In a prosthetic hand a motor turns a steel screw, and this nut pulls a finger's cord along it. The screw's axis is the datum: z along it, away from the motor, x and y across.

- Screw: 10-24 UNC. At the motor's end it has a hub 7.4 mm across and 5 mm long. At the near end of the travel only 0.6 to 1.3 mm remains between the hub and the nut's thread.
- Guide rod: 3 mm h6, parallel to the screw at x = 5.2, y = 4.1.
- Cord pin: along y at x = 4.8, with a shank 3.02 mm across and 4.6 mm long; its shoulder sits at y = −3.8. The cord pulls about 2 mm below that.
- Pull: 117 N moving, up to 180 N standing still.
- Travel: 21.4 mm. The nut must not turn or jam.
- The next screw is 13 mm away in x; a circuit board lies at y = 7.
- 800 a year.

The cord pulls beside the screw, about 7.5 mm from its axis. At 117 N that tips the nut with 0.88 N m, and a short nut would jam. So the guide bore is 10.5 mm long, twice the 5 mm thread, and the rod takes the tilt with about 84 N at each end. The same rod stops the nut turning.

A full-length block would hit the screw's hub. Only a sleeve round the rod runs on toward the motor, cut back to stay 4.2 mm from the screw's axis, while the hub's radius is 3.7 mm.

Brass C360 runs well on greased steel and mills cleanly. The part is milled, tapped and reamed from one side, turned over and faced, then reamed across for the pin. The guide bore is 3.03 mm for an easy slide. The pin's bore is 3.0 mm, a press fit, and stops 1.7 mm short of the guide bore.

At 11.3 mm wide, the nut leaves 1.7 mm to its neighbour.

The model, in OpenSCAD:

```openscad
// Drive nut. The tendon pulls beside the screw; a long sleeve on the guide rod takes the tilt, and keeps the nut from turning.

$fn = 96;
eps = 0.01;

LEAD_IN = 0.3;
SCREW_D = 4.83;
NUT_LENGTH = 5;
NUT_HALF = 3.8;
NUT_SIDES = [-3.9, 7.4];
ANCHOR_OFFSET = 4.8;
NUT_CORNER = 0.5;
GUIDE_AT = [5.2, 4.1];
GUIDE_BORE = 3.03;
NUT_TOP = 6.3;
SLEEVE_LENGTH = 5.5;
SLEEVE_SIDE = 2;
SLEEVE_CLEAR = 4.2;
ANCHOR_SHANK = [3.02, 4.6];
ANCHOR_SEAT = 3;

// A cylinder along z.
module rod(d, z0, z1) {
    translate([0, 0, z0])
        cylinder(d = d, h = z1 - z0);
}

// A bore with a lead-in, going down from the origin.
module seat(d, depth, over = 0.5) {
    rotate_extrude()
        polygon([
            [0, over],
            [d / 2 + LEAD_IN, over],
            [d / 2 + LEAD_IN, 0],
            [d / 2, -LEAD_IN],
            [d / 2, -depth],
            [0, -depth]
        ]);
}

// The edge of the nut's sleeve that clears the screw's hub and its set screw.
function sleeve_edge() =
    let (
        dir = GUIDE_AT / norm(GUIDE_AT),
        left = SLEEVE_SIDE,
        right = NUT_SIDES[1] + 4
    )
    [
        [left, NUT_TOP + 9],
        for (x = [left, right]) [x, (SLEEVE_CLEAR - dir[0] * x) / dir[1]]
    ];

module nut() {
    difference() {
        translate([0, 0, -NUT_LENGTH / 2 - SLEEVE_LENGTH])
            linear_extrude(NUT_LENGTH + SLEEVE_LENGTH)
                offset(r = NUT_CORNER) offset(delta = -NUT_CORNER)
                    translate([NUT_SIDES[0], -NUT_HALF])
                        square([NUT_SIDES[1] - NUT_SIDES[0], NUT_TOP + NUT_HALF]);

        translate([0, 0, -NUT_LENGTH / 2 - SLEEVE_LENGTH - eps])
            linear_extrude(SLEEVE_LENGTH + eps)
                polygon(concat(sleeve_edge(), [[-10, -10], [-10, 10]]));

        rod(SCREW_D, -5, 5);  // 10-24 UNC

        translate(GUIDE_AT)
            rod(GUIDE_BORE, -10, 5);

        translate([ANCHOR_OFFSET, -NUT_HALF, 0])
            rotate([90, 0, 0])
                seat(ANCHOR_SEAT, ANCHOR_SHANK[1] + 0.1);
    }
}

nut();
```
